- Seals a lid on the inner face of a robot's hollow arm against dust and splashes.
- Datum: the shoulder axis on that face; u across the arm, v toward the elbow.
- Openings to enclose: 72 x 50 mm at (26, 183) and 56 x 50 mm at (24, 399).
- Lid: 2 mm steel sheet with corners at (−60, 142), (84, 142), (78, 440), (−27, 440), each rounded 16 mm.
- M4 screws at (−48, 152), (74, 152), (−40, 250), (74, 250), (−30, 345), (72, 345), (−18, 430), (68, 430).
- Gap when tightened: 0.8 mm.
- Touched by traces of grease; taken off for service.
- 300 a year.

Grease can reach this joint, so the rubber is nitrile. A 1 mm sheet squeezed to 0.8 mm is pressed by 20 %, enough to follow a milled face.

Under a 2 mm lid on the brief's eight screws, that would hold only near the screws. For nitrile with a modulus of about 4 MPa, 20 % takes at least 0.8 MPa, or 13 N on each millimetre of a 16 mm strip. At the lower end those eight leave 122 mm from screw to screw. Under that load a 40 mm band of the 2 mm lid would bow by 1.3 mm between them even if they held its ends level, far more than the 0.2 mm of squeeze. Midway the rubber would hardly be pressed, and splashes could get in. So the lid's designer is asked for 5 mm steel plate, held by M4 x 12 screws. It adds 0.9 kg to the arm, or 2.4 N m for the shoulder drive to hold. The screws let its ends tilt, so at the lower end even this plate would bow by 0.4 mm on eight of them. A ninth screw goes in there, at (13, 150). This gasket has its hole, and the lid's designer is asked for the same one. The arm's designer is asked for a ninth M4 thread, and to tap all nine 7.6 mm deep, since the screws reach 6.2 mm in. No span is then over 98 mm, the plate bows by about 0.1 mm at most, and the rubber stays pressed by about 10 %. Rubber that grips both faces takes more load than this, so chalk the first lid and tighten it down: its print on the gasket must run unbroken all round.

The outline follows the lid. Inside, one large window takes in both openings and leaves a strip about 16 mm wide all round. A full sheet with two holes would spread the screws' force over rubber that seals nothing. The strip puts it on the rim, where the screws are.

The 4.5 mm screw holes lie near the middle of the strip on the long sides and at (13, 150), with at least 5 mm of rubber left each way. Inner corners are rounded 14 mm, so they don't start a tear when the gasket is lifted off.

It is laser-cut from sheet. At 300 a year that needs no cutting die.

The model, in CadQuery:

```python
"""Arm gasket."""

import cadquery as cq

CLEARANCE = {3: 3.4, 4: 4.5, 5: 5.5, 6: 6.6, 8: 9, 10: 11}
GASKET, GASKET_GAP = 1, 0.8  # nitrile sheet, and what the screws squeeze it to

ARM_LID, LID_R = [(-60, 142), (84, 142), (78, 440), (-27, 440)], 16
ARM_WINDOW, ARM_WINDOW_R = [(-42, 158), (68, 158), (62, 424), (-13, 424)], 14  # in the lid's gasket
ARM_LID_SCREWS = [(-48, 152), (74, 152), (-40, 250), (74, 250), (-30, 345), (72, 345), (-18, 430), (68, 430), (13, 150)]  # the last one halves the span at the lower end
ARM_LID_SCREW_D = 4

start = (GASKET_GAP - GASKET) / 2

outline = (
    cq.Workplane("XY", origin=(0, 0, start))
    .polyline(ARM_LID).close()
    .extrude(GASKET)
    .edges("|Z").fillet(LID_R)
)
opening = (
    cq.Workplane("XY", origin=(0, 0, -1))
    .polyline(ARM_WINDOW).close()
    .extrude(3)
    .edges("|Z").fillet(ARM_WINDOW_R)
)
screws = (
    cq.Workplane("XY", origin=(0, 0, -1))
    .pushPoints(ARM_LID_SCREWS)
    .circle(CLEARANCE[ARM_LID_SCREW_D] / 2)
    .extrude(3)
)

result = outline.cut(opening).cut(screws)
```
